We need the fixed end stop for the swing axis of a robot arm. Datum: the swing axis, and the flat top of the cast-iron base behind it. The iron is 38 mm thick there and may be milled and tapped.

A ring of 148 mm radius turns in front of the stop. It carries a rib, 16 mm wide, that reaches out to 162 mm radius and stands from 12 to 58 mm above the datum. At mid-swing the rib points directly away from the stop. The arm must swing 165 degrees to each side before it touches, and stop soon after. The turning frame passes 58 mm above the datum.

Two bought polyurethane pads, 22 × 31 × 15 mm, take the contact, one for each direction. The drive can push with 1,225 N·m. Indoor use, 800 a year.

The rib pushes at about 156 mm radius, so the block must hold 1,225 / 0.156 = 7.9 kN sideways.

I mill it from 42CrMo4 flat bar and blacken it. It is 50.8 × 25.85 mm and 58 mm high. The lower 14 mm is a keel for a 26 mm slot in the base, whose flanks take the blow. Two M12 screws through the full height only hold it down.

The push acts 28.5 mm above the base. That bends the drilled section with 224 N·m, or 41 MPa, which leaves a large reserve for a crash.

The front starts at 150 mm radius, 2 mm clear of the ring. The pad's face stands 28 mm off the centre line, so its front edge meets the rib 152.4 mm out, with 9.6 mm of overlap. With a pad on each side the stop is 56 mm wide, and contact comes about 1.5 degrees past the range. The top is 44 mm above the base, so the 12 mm screw heads pass 2 mm under the turning frame.

The model, in FreeCAD:

```python
"""Stop block of the swing axis (J1). It stands behind the turning ring, under the turning frame.
x = 0 is its front, 150 mm from the swing axis, and x runs away from the axis; z = 0 is the flat top of the base."""

import math
import FreeCAD as App
import Part
from FreeCAD import Vector


def polar(radius, degrees):
    return radius * math.cos(math.radians(degrees)), radius * math.sin(math.radians(degrees))


WIDE_PLAY = 0.15
CLEARANCE = {3: 3.4, 4: 4.5, 5: 5.5, 6: 6.6, 8: 9, 10: 11, 12: 13.5, 14: 15.5}
END_GAP = 0.2
J1_STOP = {"long": 51, "wide": 26, "high": 44, "keel": 14,
           "screws": {"d": 12, "grip": 58, "points": [(14, 0), (38, 0)]}}
SLOT_CORNER = 5


def hull(circles, z):
    """The outline round the four corner circles (x, y, r) that follow one another counter-clockwise."""
    arcs = []
    for k, (x, y, r) in enumerate(circles):
        points = []
        for turn in (0, 45, 90):
            dx, dy = polar(r, 180 + 90 * k + turn)
            points.append(Vector(x + dx, y + dy, z))
        arcs.append(Part.Arc(*points))
    edges = []
    for a, b in zip(arcs, arcs[1:] + arcs[:1]):
        edges.append(a.toShape())
        edges.append(Part.LineSegment(a.EndPoint, b.StartPoint).toShape())
    return Part.Wire(edges)


def corners(x0, x1, y0, y1, r):
    return [(x0 + r, y0 + r, r), (x1 - r, y0 + r, r), (x1 - r, y1 - r, r), (x0 + r, y1 - r, r)]


def clear(screws, z):
    """Clearance holes as long as the grip, from the given height up."""
    return [Part.makeCylinder(CLEARANCE[screws["d"]] / 2, screws["grip"], Vector(x, y, z)) for x, y in screws["points"]]


def block_outline(stop, tip):
    """Square at the tip, and rounded behind like its slot."""
    half = (stop["wide"] - WIDE_PLAY) / 2
    fore, aft = (corners(tip, stop["long"] - END_GAP, -half, half, r) for r in (1, SLOT_CORNER))
    return [fore[0], *aft[1:3], fore[3]]


outline = hull(block_outline(J1_STOP, 0), -J1_STOP["keel"])
block = Part.Face(outline).extrude(Vector(0, 0, J1_STOP["keel"] + J1_STOP["high"]))
block = block.cut(clear(J1_STOP["screws"], -J1_STOP["keel"]))

result = block
Part.show(result)
```
